This panel closes the nose of a pool robot above its handle. Datum: z up from the floor, y from the centre plane, x rearward, so the front is negative.

- Outer face: flush with the shell; on the centre line x -172 at z 186, -164.5 at z 212; half width 150 and 142, corners sweeping back to the side panels near x -115.
- Edges: shell seam near z 187, deck near z 225.
- Five light pins, 4.4 diameter, 18 apart, z 212.
- Switch knob, 10.4 diameter, sliding 38 across the middle at z 200. The front of its plate, at x -158.3, must be held back.
- Two sensor windows, 16.6 wide, at y ±85, z 218.5. Each has a flange at its back, 2 thick and 1.8 wide, before the wall behind; the flange's front, at x -147.3, must be held back.
- Wall behind at x -145.3, with 3.8 holes at y ±90, z 193, and y ±70, z 203; 3 mm ears of the lamp housing lie before the latter pair.

Sun, chlorine and salt water. 40,000 a year.

The panel is a curved skin full of openings that all face forward, so I mould it in ASA, which stands the sun, and pull it straight forward. Pins in the cavity form the lamp holes, the switch slot, the sensor notches and a small vent near each corner, without slides.

The wall is 2.5 mm and stays 0.4 inside its seams with the shell and the side panels. Its top edge runs up to the seam line, and the deck stays 0.4 above it. Lamp holes are 4.6 for the 4.4 pins. The switch slot is about 11 wide and narrows with its draft, leaving about 0.3 a side at the back. A collar round it ends at x -158.35, just before the slider's plate, and keeps the plate from coming forward.

Four bosses, 7.4 across at their ends, reach back to the wall and take 3.5 mm thread-forming screws from inside, so none shows on the nose. The middle pair ends 3 mm short and clamps the lamp housing's ears with the same screws. The sensor notches are open at the top, where the deck closes them. A collar round each ends just before the window's flange and keeps the window from coming forward.

The part in CadQuery (millimetres):

```python
"""Front panel."""

from math import atan2, cos, hypot, radians, tan
import cadquery as cq

WALL = 2.5
DRAFT = 0.6
SEAM = 0.4
SIDES = (-1, 1)  # left, right
Z = cq.Vector(0, 0, 1)
ST35 = (3.5, 2.8, 3.8, 7.4)
BODY = [
    (56, -209, 5, 162.5, 14, 10, 162.5, 183),
    (80, -208.6, 6, 162.2, 25, 20, 162.2, 182.7),
    (100, -208.2, 7.5, 162, 45, 39, 162, 182.4),
    (118, -207, 9.5, 161.8, 64, 54, 161.5, 182),
    (126, -201, 9, 161.6, 69, 57, 160, 181),
    (134, -192, 6, 161.3, 73, 59, 157, 179),
    (143, -186, 5, 160.3, 75, 60, 151.5, 174),
    (160, -179.5, 5, 157, 76, 61, 148.5, 170),
    (186, -172, 5, 150, 73, 60, 146, 166),
    (212, -164.5, 5, 142, 68, 57, 139.5, 161),
    (240, -156.5, 5, 133, 64, 55, 132, 156),
]
TAIL_BOW, TAIL_CORNER = 2, 40
EAVE = [(-215, 224), (-165, 224.8), (-120, 227), (-80, 230.5), (-39, 232), (10, 229), (55, 221.5), (95, 209.5), (125, 197), (150, 183.5), (175, 167), (205, 144)]
FRONT_SEAM = [(-230, 193), (-110, 181)]
PANEL_SEAM = [(-110.5, 205, 60), (-124, 245)]
LAMPS, LAMP_PITCH, LAMP_Z, LAMP_D = 5, 18, 212, 4.4
SLOT_Z, KNOB_D, SWITCH_TRAVEL = 200, 10.4, 38
EYE_Y = 85
EYE_Z = 218.5
EYE_R = 8.3
CORNER_VENT = [(131, 210, 0.6), (131.5, 190, 1.2), (141.5, 190, 1.2)]
TOWER_X = -146
TOWER_Z = 130
PANEL_SCREWS, GUIDE_SCREWS = [(s * 90, 193) for s in SIDES], [(s * 70, 203) for s in SIDES]
GUIDE_X = -156
GUIDE_EAR = 3
SLIDER_T = 2
SLIDER_X = GUIDE_X - 0.3


def outline(corners, inset=0.0):
    """A closed wire through corners (u, v) or (u, v, radius), moved inward by inset."""
    points = [cq.Vector(c[0], c[1]) for c in corners]
    sense = 1 if sum(a.cross(b).z for a, b in zip(points, points[1:] + points[:1])) > 0 else -1
    turns = []
    for k, (p, corner) in enumerate(zip(points, corners)):
        a, b = (p - points[k - 1]).normalized(), (points[(k + 1) % len(points)] - p).normalized()
        p = p + Z.cross(a + b) * (sense * inset / (1 + a.dot(b)))
        bend = atan2(a.cross(b).z, a.dot(b))
        if len(corner) > 2:
            r = max(corner[2] - inset * (1 if bend * sense > 0 else -1), 0.3)
            run = r * tan(abs(bend) / 2)
            turns.append((p - a * run, p + (b - a).normalized() * (r / cos(bend / 2) - r), p + b * run))
        else:
            turns.append((p,))
    edges = []
    for turn, following in zip(turns, turns[1:] + turns[:1]):
        edges += [cq.Edge.makeThreePointArc(*turn)] if len(turn) > 1 else []
        edges.append(cq.Edge.makeLine(turn[-1], following[0]))
    return cq.Wire.assembleEdges(edges)


def prism(plane, corners, length, draft=0.0, inset=0.0):
    """An outline drawn out along the plane's normal (against it, if length is negative), narrowing by the draft."""
    start = outline(corners, inset)
    if draft:
        end = outline(corners, inset + abs(length) * tan(radians(draft)))
        solid = cq.Solid.makeLoft([start, end.moved(cq.Location((0, 0, length)))], True)
    else:
        solid = cq.Solid.extrudeLinear(start, [], Z * length)
    return solid.moved(cq.Location(plane))


def slot(a, b, width):
    """Corners of a round-ended slot between two centres."""
    along = (cq.Vector(*b) - cq.Vector(*a)).normalized() * (width / 2)
    points = [cq.Vector(*c) + along * i + Z.cross(along) * j for c, i, j in ((a, -1, -1), (b, 1, -1), (b, 1, 1), (a, -1, 1))]
    return [(p.x, p.y, 0.47 * width) for p in points]


def facing(x):
    """The plane at x, with y and z as its coordinates; its normal points to +x."""
    return cq.Plane.named("YZ", origin=(x, 0, 0))


def between(rows, value):
    """The row at value, on curves that pass through the rows and never overshoot them."""
    rates = [[(v - u) / (b[0] - a[0]) for u, v in zip(a, b)] for a, b in zip(rows, rows[1:])]
    slopes = [rates[0], *([2 * p * q / (p + q) if p * q > 0 else 0 for p, q in zip(a, b)] for a, b in zip(rates, rates[1:])), rates[-1]]
    k = min(max(sum(row[0] <= value for row in rows) - 1, 0), len(rows) - 2)
    h = rows[k + 1][0] - rows[k][0]
    t = (value - rows[k][0]) / h
    return [(1 + 2 * t) * (1 - t) ** 2 * a + t * (1 - t) ** 2 * h * p + t * t * (3 - 2 * t) * b + t * t * (t - 1) * h * q for a, b, p, q in zip(rows[k], rows[k + 1], slopes[k], slopes[k + 1])]


def steepness(rows, value):
    """For each column, how much thicker than a wall its cut is at that row."""
    return [hypot(1, (b - a) / 4) for a, b in zip(between(rows, value - 2), between(rows, value + 2))]


def pilot(at, screw, depth):
    """The cored hole for a thread-forming screw, with its lead-in."""
    r = screw[1] / 2
    profile = [(0, -0.5), (r + 0.5, -0.5), (r + 0.5, 0), (r + 0.05, 0.6), (r + 0.05 - depth * tan(radians(DRAFT)), depth), (0, depth)]
    return cq.Workplane(cq.Plane(at, (0, 1, 0), (0, 0, 1))).polyline(profile).close().revolve(360, (0, 0, 0), (0, 1, 0))


def body_ring(z, inset=0.0):
    """The eight curves round the body at a level, as lists of their control points."""
    _, nose, bow, front, long, wide, rear, tail = between(BODY, z)
    k = steepness(BODY, z)
    nose, front, rear, tail = nose + inset * k[1], front - inset * k[3], rear - inset * k[6], tail - inset * k[7]
    long, wide, corner = long - inset / 2, wide - inset / 2, TAIL_CORNER - inset
    b, c = cq.Vector(nose + bow, front - wide, z), cq.Vector(nose + bow + long, front, z)
    d, e = cq.Vector(tail - TAIL_BOW - corner, rear, z), cq.Vector(tail - TAIL_BOW, rear - corner, z)
    beak, waist, stern = cq.Vector(nose - bow, 0, z), cq.Vector((c.x + d.x) / 2, front, z), cq.Vector(tail + TAIL_BOW, 0, z)
    on = lambda p, q, run: p + (p - q).normalized() * run
    side = [[b, on(b, beak, 0.62 * wide), on(c, waist, 0.62 * long), c], [c, waist, d], [d, on(d, waist, 0.55 * corner), on(e, stern, 0.55 * corner), e]]
    flip = lambda p: cq.Vector(p.x, -p.y, p.z)
    return [[flip(b), beak, b], *side, [e, stern, flip(e)], *([flip(p) for p in curve[::-1]] for curve in side[::-1])]


def skin(inset=0.0):
    levels = [BODY[0][0] + (BODY[-1][0] - BODY[0][0]) * k / 23 for k in range(24)]
    return cq.Solid.makeLoft([cq.Wire.assembleEdges([cq.Edge.makeBezier(curve) for curve in body_ring(z, inset)]) for z in levels])


def nose_x(y, z):
    """Where the front face lies."""
    start, beak, _ = body_ring(z)[0]
    return start.x + (beak.x - start.x) / 2 * (1 - (y / start.y) ** 2)


def under_eave():
    return (
        cq.Workplane("XZ", origin=(0, 230, 0))
        .spline(EAVE)
        .lineTo(EAVE[-1][0], 0)
        .lineTo(EAVE[0][0], 0)
        .close()
        .extrude(460)
    )


def back(z):
    """Where the inner wall's face lies, leaning inward from its foot."""
    return TOWER_X + (z - TOWER_Z) * tan(radians(DRAFT))


def eye_outline(y, top):
    return [(y - EYE_R, top), (y - EYE_R, EYE_Z - EYE_R, EYE_R - 0.2), (y + EYE_R, EYE_Z - EYE_R, EYE_R - 0.2), (y + EYE_R, top)]


def front_zone(inset=0.0):
    corners = [FRONT_SEAM[0], (*FRONT_SEAM[1], 6), *PANEL_SEAM, (-230, 245)]
    return prism(cq.Plane.named("XZ", origin=(0, 230, 0)), corners, 460, inset=inset)


def front_panel_holes():
    start = facing(-190)
    holes = [prism(start, slot((-SWITCH_TRAVEL / 2, SLOT_Z), (SWITCH_TRAVEL / 2, SLOT_Z), KNOB_D + 1.2), 34, DRAFT)]
    bevel = cq.Plane((nose_x(0, SLOT_Z) - 1, 0, SLOT_Z), (0, 1, 0), (1, 0, (nose_x(0, SLOT_Z - 5) - nose_x(0, SLOT_Z + 5)) / 10))
    holes.append(prism(bevel, slot((-SWITCH_TRAVEL / 2, 0), (SWITCH_TRAVEL / 2, 0), KNOB_D + 6), 2.6, 45))
    holes += [prism(start, eye_outline(s * EYE_Y, 240), 46, DRAFT, -0.7) for s in SIDES]
    vent = prism(start, CORNER_VENT, 75, DRAFT, -0.5)
    return holes + [vent, vent.mirror("XZ")]


panel = cq.Workplane(obj=skin().cut(skin(WALL))).intersect(cq.Workplane(obj=front_zone(SEAM)))

# Collars of the switch slot and the sensor windows, and screw bosses
collar = prism(facing(SLIDER_X - SLIDER_T - 0.05), slot((-SWITCH_TRAVEL / 2, SLOT_Z), (SWITCH_TRAVEL / 2, SLOT_Z), KNOB_D + 3.8), -16, -DRAFT)
eyes = [prism(facing(back(EYE_Z) - 2.2), eye_outline(s * EYE_Y, 223), -20, -DRAFT, -1.8) for s in SIDES]
ends = [(back(z), y, z) for y, z in PANEL_SCREWS] + [(back(z) - GUIDE_EAR, y, z) for y, z in GUIDE_SCREWS]
bosses = [
    cq.Solid.makeCone(ST35[3] / 2, ST35[3] / 2 + 30 * tan(radians(DRAFT)), 30, cq.Vector(*at), cq.Vector(-1, 0, 0))
    for at in ends
]
core = cq.Workplane(obj=skin(WALL / 2))
for part in (collar, *eyes, *bosses):
    panel = panel.union(cq.Workplane(obj=part).intersect(core))

panel = panel.intersect(under_eave())

for at in ends:
    panel = panel.cut(pilot(at, ST35, at[0] - nose_x(at[1], at[2]) - 4))
lamps = (
    cq.Workplane("YZ", origin=(-190, 0, LAMP_Z))
    .rarray(LAMP_PITCH, 1, LAMPS, 1)
    .circle((LAMP_D + 0.2) / 2)
    .extrude(34)
)
panel = panel.cut(lamps)
for hole in front_panel_holes():
    panel = panel.cut(cq.Workplane(obj=hole))

result = panel
```
